Behind the outlet of a duct heater, elements at about 330 °C begin some 36 mm inside the case. Design the guard that keeps a 12 mm test finger away from them when no duct is fitted, yet passes at least 1,000 m³/h. It lies between the flat front of the case and an outlet flange 310 mm square, whose opening is 268 mm square. Measured from the duct's axis, four M4 screws pass through at 146 mm to either side and 110 mm above and below. The air may reach 85 °C. The yearly need is 600 pieces.

The finger sets one side of each opening and the airflow sets the rest. Openings 10 mm high stop a 12 mm finger, and making them 18 mm wide wins back area. Thirteen columns and 21 rows, with 3 mm webs, leave about 0.048 m² open inside the flange. At 1,000 m³/h the air passes at 0.278 / 0.048 = 5.8 m/s.

The plate is 1.9 mm mild steel, so the narrow webs stay stiff. I punch it, because one rectangular tool makes all 273 openings, and then powder coat it.

The outside matches the 310 mm flange, with 6 mm chamfers at the corners. Four 5.5 mm holes let the outlet's own M4 screws hold the grille, so it needs no separate fixings.

The model, in CadQuery:

```python
"""Grille."""

import cadquery as cq

M4_SLACK = 5.5
CORNER = 6
OUTLET_FLANGE = 310
OUTLET_SCREWS = [(y, z) for y in (-146, 146) for z in (-110, 110)]
GRILLE_COUNT, GRILLE_PITCH, GRILLE_OPENING, GRILLE_T = (13, 21), (21, 13), (18, 10), 1.9
DOWN = (0, 0, -1)


def outlet_square():
    square = cq.Workplane("XY").rect(OUTLET_FLANGE, OUTLET_FLANGE).val()
    return square.chamfer2D(CORNER, square.Vertices())


openings = cq.Workplane("XY").rarray(*GRILLE_PITCH, *GRILLE_COUNT).rect(*GRILLE_OPENING).vals()
screws = cq.Workplane("XY").pushPoints(OUTLET_SCREWS).circle(M4_SLACK / 2).vals()
face = cq.Face.makeFromWires(outlet_square(), openings + screws)
grille = cq.Solid.extrudeLinear(face, cq.Vector(*DOWN) * GRILLE_T)

result = cq.Workplane(obj=grille)
```
